In a small hose pump, three loose rollers run between a 2.5 mm motor shaft and a hose that surrounds them. We need the piece that keeps the rollers 120° apart and goes round with them at 390 rpm. Eight pumps make eight pieces a year.

Datum: the shaft's axis and the face of a flat thrust washer. The rollers are 11 mm across and 7 mm long, with a 4.5 mm bore, and their centres run at 6.75 mm radius. They must be free to move radially, because the hose presses them onto the shaft, which drives them by friction. A cover closes the space 10 mm above the washer, and the surrounding well is 25.3 mm across.

If a pump jams, the stalled motor gives 21 mN m, multiplied by 10.8 at this piece. A leaking hose may wet it with drinks.

Eight small pieces with upright pins suit powder printing in PA12: plate and pins come out as one, without tools or supports, and drinks don't harm it.

The pins are 3.9 mm in 4.5 mm bores. That 0.6 mm of play lets the hose push each roller onto the shaft; close-fitting pins would take the pressure themselves and the drive would slip. The shaft passes through a 3.2 mm hole without touching.

The plate is 2 mm thick, a hub with three round lobes that reach 11.25 mm from the axis, 1.4 mm inside the well. The pins end 9.3 mm above its underside, 0.7 mm under the cover, which keeps the rollers on them with 1 mm of end play.

At stall, 227 mN m on a single pin is 34 N. Acting at most 4.5 mm above the plate it gives 153/5.8 = 26 MPa, against about 45 MPa that PA12 bears.

The part in FreeCAD (millimetres):

```python
"""Carrier."""

import math

import FreeCAD as App
import Part
from FreeCAD import Vector

T = 3
PLAY = 0.2  # between the thrust washer and the carrier
SHAFT_D = 2.5
ROLLERS = 3
ROLLER_D = 11
ROLLER_L = 7
ROLLER_PIN_D = 3.9
ORBIT = (SHAFT_D + ROLLER_D) / 2
BODY_H = 12
SPIGOT_H = 1.5
CARRIER_T, CARRIER_LOBE_R, CARRIER_HUB_R, END_PLAY, THRUST_T = 2, 4.5, 4, 0.3, 0.5
COVER_T = T
BODY_Z = -COVER_T - BODY_H  # this and the other _Z heights count from the cover's outer face; the part itself is drawn from its underside, z = 0
CARRIER_Z = BODY_Z + SPIGOT_H + THRUST_T + PLAY
ROLLER_Z = CARRIER_Z + CARRIER_T + END_PLAY
EDGE = 0.4  # lead-in chamfers


def polar(r, angle):
    return Vector(r * math.cos(angle), r * math.sin(angle), 0)


def arc(a, b, c):
    return Part.Arc(a, b, c).toShape()


def make_carrier():  # goes in first, pins up, so that the rollers drop into their places
    angles = [math.radians(-90 + i * 360 / ROLLERS) for i in range(ROLLERS)]
    centres = [polar(ORBIT, a) for a in angles]

    # hub and lobes, with fillets in the corners between them
    fillet_r = 1
    hub_d = CARRIER_HUB_R + fillet_r  # from the hub's centre to a fillet's
    lobe_d = CARRIER_LOBE_R + fillet_r  # from a lobe's centre to a fillet's
    swing = math.acos((hub_d**2 + ORBIT**2 - lobe_d**2) / (2 * hub_d * ORBIT))

    def corner(angle, lobe):
        """The fillet's ends on the hub and on the lobe, and its middle."""
        c = polar(hub_d, angle)
        on_hub = polar(CARRIER_HUB_R, angle)
        on_lobe = lobe + (c - lobe) * (CARRIER_LOBE_R / lobe_d)
        towards = (on_hub + on_lobe) * 0.5 - c
        middle = c + towards * (fillet_r / towards.Length)
        return on_hub, middle, on_lobe

    edges = []
    for a, lobe in zip(angles, centres):
        hub_1, mid_1, lobe_1 = corner(a - swing, lobe)
        hub_2, mid_2, lobe_2 = corner(a + swing, lobe)
        half = math.pi / ROLLERS
        next_hub = polar(CARRIER_HUB_R, a + 2 * half - swing)
        edges += [
            arc(hub_1, mid_1, lobe_1),
            arc(lobe_1, polar(ORBIT + CARRIER_LOBE_R, a), lobe_2),
            arc(lobe_2, mid_2, hub_2),
            arc(hub_2, polar(CARRIER_HUB_R, a + half), next_hub),
        ]
    plate = Part.Face(Part.Wire(edges)).extrude(Vector(0, 0, CARRIER_T))
    plate = plate.cut(Part.makeCylinder((SHAFT_D + 0.7) / 2, CARRIER_T + 2, Vector(0, 0, -1)))

    top = ROLLER_Z + ROLLER_L - CARRIER_Z
    pins = [Part.makeCylinder(ROLLER_PIN_D / 2, top, c) for c in centres]
    carrier = plate.multiFuse(pins).removeSplitter()
    if carrier.ShapeType != "Solid":
        carrier = carrier.Solids[0]
    return carrier.makeChamfer(EDGE, [e for e in carrier.Edges if e.CenterOfMass.z > top - 0.01])


result = make_carrier()
Part.show(result)
```
